This is the cartridge sleeve of a horizontal grinding spindle. Datum: front face of the housing, forward plus.

The housing has bores of 74 H7 from 0 to -25 and 72 H7 from -25 to -35 and -128 to -150. Between them is a well with oil 30 below the axis. O-rings, 68 x 2.5, seal it at -30 and -137.5. An M8 cone-pointed screw at -18.5, 32 degrees above level on the operator's side (right, seen from the front), must pull the sleeve rearward.

Bearing pairs, 55 outside, sit at +26 to +52 (clamped, 205 N) and -100 to -126 (sliding 1 mm rearward, 355 N). A 54.9 mm spring carrier rests at -78. Caps screw in from +52 and -127 outward: M60 x 1.5 (left-hand in front) for 12 mm, then a 61.2 O-ring bore for 5.

Two wick tubes, M10 x 1, seat 32.5 below the axis at -49 and -69. Their oil must pass the bearings before it returns to the well. Coolant caught by the front cap leaves downward at +72. The shaft is 37 at most, and the whole cartridge draws out forwards.

Two bearing seats must share one axis, so the sleeve is turned in C45, stress relieved and ground. The front seat is 55.005 and the rear 55.01, because the rear rings slide. The lands have 0.005 mm of play in the housing, and a 98 mm collar stops against its face.

The bore has a crest of 38.5 between the wicks, which just lets the 37 mm shaft through. It opens to 47 at the front pair and 40 at the carrier. With no drain in it, oil can leave only through the bearings.

In front, a groove gathers that oil. A 3.1 mm gallery leads it under the seat to the well, with about 5 mm of steel between. It climbs 3 degrees rearward, so oil stands in it and in the groove up to the well's level, 2.5 mm below the seat. It starts on a spot face in the nose's cone, where a pressed ball shuts it. At the rear a 3 mm hole does the job.

The lock screw's 90 degree seat lies at -18.2, 0.3 ahead of the screw, so the point draws the collar home. Between the lands the outside is 71, which eases fitting.

The model, in FreeCAD:

```python
"""Sleeve. Its +x side is the underside."""

import FreeCAD as App
import Part
from FreeCAD import Vector

EDGE = 0.4
RELIEF_W = 3
WELL_FRONT = -35
WELL_REAR = -128
BORE, MOUTH, MOUTH_L = 72, 74, 25  # H7; the wider mouth lets the O-rings pass the lock screw's hole untouched
PORT_TILT = 32  # vent and lock screw point at the axis from this far above level
LOCK_X = -18.5
LOCK_D = 8
LOCK_SEAT = 33
LOCK_DRAW = 0.3
LOCK_PILOT_D = 4
SEAT = 55
BEARING_W = 13
FRONT_SEAT = SEAT + 0.005
REAR_SEAT = SEAT + 0.01
RING_LEAD, RING_LEAD_L = 0.7, 1  # lead-ins on the bearing seats
FRONT, REAR, FLOAT = 52, -126, 1  # outer faces of the pairs, and the rear pair's room to slide
FRONT_IN, REAR_IN, REAR_STOP = FRONT - 2 * BEARING_W, REAR + 2 * BEARING_W, REAR - FLOAT
RING_T = 4
CARRIER_BORE = 40
CARRIER_L = 16
POCKET_L = 13
SPRING_L = 15
CARRIER_X = REAR_IN + RING_T + SPRING_L - POCKET_L + CARRIER_L
COLLAR_D, COLLAR_T, COLLAR_R = 98, 4.5, 5
NOSE_D, NOSE_L, NECK_D, NECK_X, SLEEVE_END = 80, 61.5, 68, 68.5, 75.5
LAND_PLAY, SLEEVE_WAIST = 0.005, 71  # both lands are ground to suit the body's bores
CREST_X, CREST_D, FUNNEL_D = -59, 38.5, 47  # the bore falls both ways from its crest, so oil thrown off the shaft can leave only through the bearings
SUMP_D, OUTLET_X, OUTLET_D, OUTLET_W = 71, -41, 57, 4  # the front cap's thread relief gathers that oil, and a groove lets it into the well
GALLERY_D, GALLERY_R, GALLERY_SLOPE, GALLERY_L = 3.1, 36.3, 3, 107.5  # drilled from the cone's underside to join the two, clear of the seats
SPOT_D, SPOT_L = 4, 5  # a spot face in the cone, on which its drills start square
RETURN_D, VENT_D = 3, 3  # the rear pair's oil return; the hole by which the sleeve breathes into the well
ORING_X = (-30, -137.5)
ORING_D = 68
ORING_GROOVE = 3.3
CAP_THREAD = 60
CAP_SEAL_BORE = 61.2
CAP_SEAL_AT = 12
CAP_SEAL_END = 17
WEEP_AT = 20
WEEP_ROOM_D = 64
NECK_WEEP_D = 4
SLEEVE_REAR = REAR_STOP - CAP_SEAL_END
WICK_X, TUBE_SEAT, TUBE_SINK_D = (CREST_X + 10, CREST_X - 10), 32.5, 12.5
TUBE_THREAD = 10
SLEEVE_NOSE = [(NECK_D, SLEEVE_END, EDGE), (NECK_D, NECK_X), (NOSE_D, NOSE_L), (NOSE_D, COLLAR_T, -COLLAR_R), (COLLAR_D, COLLAR_T, EDGE), (COLLAR_D, 0, EDGE)]
SLEEVE_TAIL = [(BORE - LAND_PLAY, SLEEVE_REAR, 1), (BORE - LAND_PLAY, WELL_REAR - 3), (SLEEVE_WAIST, WELL_REAR - 1),
               (SLEEVE_WAIST, WELL_FRONT - 2), (BORE - LAND_PLAY, WELL_FRONT), (BORE - LAND_PLAY, 1 - MOUTH_L)]
SLEEVE_PILOT = [(MOUTH - LAND_PLAY, 1 - MOUTH_L, EDGE), (MOUTH - LAND_PLAY, 0)]
SLEEVE_MOUTH = [(WEEP_ROOM_D, SLEEVE_END, EDGE), (WEEP_ROOM_D, FRONT + CAP_SEAL_END)]
FUNNELS = [(FUNNEL_D, FRONT_IN), (CREST_D, CREST_X), (CARRIER_BORE, CARRIER_X)]
AXIS_DIR = Vector(0, 0, 1)
CROSS_DIR = Vector(0, 1, 0)
UNDERSIDE = Vector(1, 0, 0)


def half_section(corners):
    """The half section of a turned piece, in the XZ plane."""
    points = [Vector(d / 2, 0, z) for d, z, *_ in corners]
    turns = []
    for i, (corner, (_, _, *size)) in enumerate(zip(points, corners)):
        if not size:
            turns.append((corner, corner, None))
            continue
        # Only square corners are broken (size > 0) or rounded (size < 0)
        reach = abs(size[0])
        start = corner + (points[i - 1] - corner).normalize() * reach
        end = corner + (points[(i + 1) % len(points)] - corner).normalize() * reach
        if size[0] > 0:
            curve = Part.LineSegment(start, end)
        else:
            centre = start + end - corner
            curve = Part.Arc(start, centre + (corner - centre).normalize() * reach, end)
        turns.append((start, end, curve))
    edges = []
    for i, (start, _, curve) in enumerate(turns):
        edges.append(Part.LineSegment(turns[i - 1][1], start).toShape())
        if curve:
            edges.append(curve.toShape())
    return Part.Face(Part.Wire(edges))


def turned(corners):
    """A turned piece on the z axis."""
    return half_section(corners).revolve(Vector(0, 0, 0), AXIS_DIR, 360)


def ring(outside, bore, start, length):
    """A ring, groove or plain tube."""
    return turned([(bore, start), (outside, start), (outside, start + length), (bore, start + length)])


def outward(corners, face, way):
    """A contour that is measured outward from a bearing pair or a cap's nose, along the spindle."""
    return [(d, face + way * z, *size) for d, z, *size in corners]


def port(tool):
    """A tool turned about the spindle axis, from the underside to the ports on the operator's side."""
    return tool.rotated(Vector(0, 0, 0), AXIS_DIR, 90 + PORT_TILT)


def gallery(d, length):
    """A drill that enters the cone's underside."""
    drill = Part.makeCylinder(d / 2, length, Vector(0, 0, -length))
    return drill.rotated(Vector(0, 0, 0), CROSS_DIR, GALLERY_SLOPE).translated(Vector(GALLERY_R, 0, NECK_X))


SLEEVE_DRAINS = [(RETURN_D, REAR_STOP - RELIEF_W / 2), (NECK_WEEP_D, FRONT + WEEP_AT)]


def sleeve_end(seat):
    """Inward: the bore in which a cap's O-ring seals, its thread, and the lead-in of the bearing seat."""
    return [(CAP_SEAL_BORE, CAP_SEAL_END, 0.8), (CAP_SEAL_BORE, CAP_SEAL_AT), (CAP_THREAD, CAP_SEAL_AT, 0.5), (CAP_THREAD, 0), (seat + RING_LEAD, 0), (seat, -RING_LEAD_L)]


front = [*SLEEVE_MOUTH, *outward(sleeve_end(FRONT_SEAT), FRONT, 1), (FRONT_SEAT, FRONT_IN)]
rear = [*outward(sleeve_end(REAR_SEAT), REAR_STOP, -1), (REAR_SEAT, CARRIER_X)]
sleeve = turned(SLEEVE_TAIL + SLEEVE_PILOT + SLEEVE_NOSE[::-1] + front + FUNNELS + rear[::-1])

cuts = [
    ring(SUMP_D, SEAT, FRONT, RELIEF_W),
    ring(CAP_THREAD + 0.5, SEAT, REAR_STOP, -RELIEF_W),
    ring(BORE, OUTLET_D, OUTLET_X, OUTLET_W),
]
for z in ORING_X:
    cuts.append(ring(BORE, ORING_D, z - ORING_GROOVE / 2, ORING_GROOVE))

# Oil and coolant passages, wick tubes, vent, and the lock screw's seat
cuts.append(gallery(SPOT_D, SPOT_L))
cuts.append(gallery(GALLERY_D, GALLERY_L))
for d, z in SLEEVE_DRAINS:
    cuts.append(Part.makeCylinder(d / 2, BORE, Vector(0, 0, z), UNDERSIDE))
for x in WICK_X:
    seat = Vector(TUBE_SEAT, 0, x)
    cuts.append(Part.makeCylinder(TUBE_THREAD / 2, TUBE_SEAT, seat, -UNDERSIDE))
    cuts.append(Part.makeCylinder(TUBE_SINK_D / 2, TUBE_SEAT, seat, UNDERSIDE))
cuts.append(port(Part.makeCylinder(VENT_D / 2, BORE, Vector(0, 0, CREST_X), UNDERSIDE)))
lock = Vector(LOCK_SEAT, 0, LOCK_X + LOCK_DRAW)
cuts.append(port(Part.makeCone(0, LOCK_D, LOCK_D, lock, UNDERSIDE)))
cuts.append(port(Part.makeCylinder(LOCK_PILOT_D / 2, LOCK_D, lock, UNDERSIDE)))

for tool in cuts:
    sleeve = sleeve.cut(tool).removeSplitter()

result = sleeve
Part.show(result)
```
